The hatch on a thin-walled spray tank needs something firm to screw into from outside.

- Place: against the underside of a 2 mm stainless sheet, centred on a 52 mm opening. The tank's end wall is 41 mm from that centre.
- The hatch cover and its flat gasket lie on top of the sheet. Six M4 screws on a 66 mm circle come through and reach 5.4 mm below the sheet.
- A suction valve of 26 mm diameter must pass through the middle.
- The screws must squeeze the gasket evenly, and be undone often without wearing out the threads.
- It stands in corrosive spray liquid and cannot be reached once the tank is closed.
- Four are needed a year.

Loose nuts could not be reached inside the closed tank, so the threads belong in one ring that is welded to the sheet. It is stainless 304, like the sheet, for the weld and the liquid.

Six millimetres of thickness takes the full 5.4 mm of screw, about seven and a half turns of M4. It also keeps the sheet flat between screws, so the gasket is pressed evenly. The bore repeats the 52 mm opening and leaves the valve 13 mm all round. The outside is 78 mm, which leaves 4 mm of metal outside each thread and 2 mm to the end wall.

The ring is laser-cut, tumbled to take off the burr, and tapped. The holes go right through, because blind ones would trap swarf and liquid. That opens a path along the threads, and liquid can also creep between ring and sheet to the screws, so each needs a sealing washer under its head. A washer 1 mm thick leaves 4.4 mm of screw in the ring, about six turns. Stainless screws that are undone often would gall in the stainless ring, so they go in with a low-strength threadlocker, which lubricates them while it is wet. It is cleaned off and renewed at each opening.

The part in CadQuery (millimetres):

```python
"""Hatch ring. z = 0 is its lower face; the upper face, at z = 6, lies against the sheet."""

import cadquery as cq

HATCH_SCREW_R = 33
HATCH_BORE, HATCH_RING = 52, (78, 6)


def hatch_plate(bore, outside, thick, hole):
    return (
        cq.Workplane("XY")
        .circle(outside / 2)
        .circle(bore / 2)
        .extrude(thick)
        .faces(">Z")
        .workplane(origin=(0, 0, thick))
        .polarArray(HATCH_SCREW_R, 0, 360, 6)
        .hole(hole)
    )


result = hatch_plate(HATCH_BORE, *HATCH_RING, 4)
```
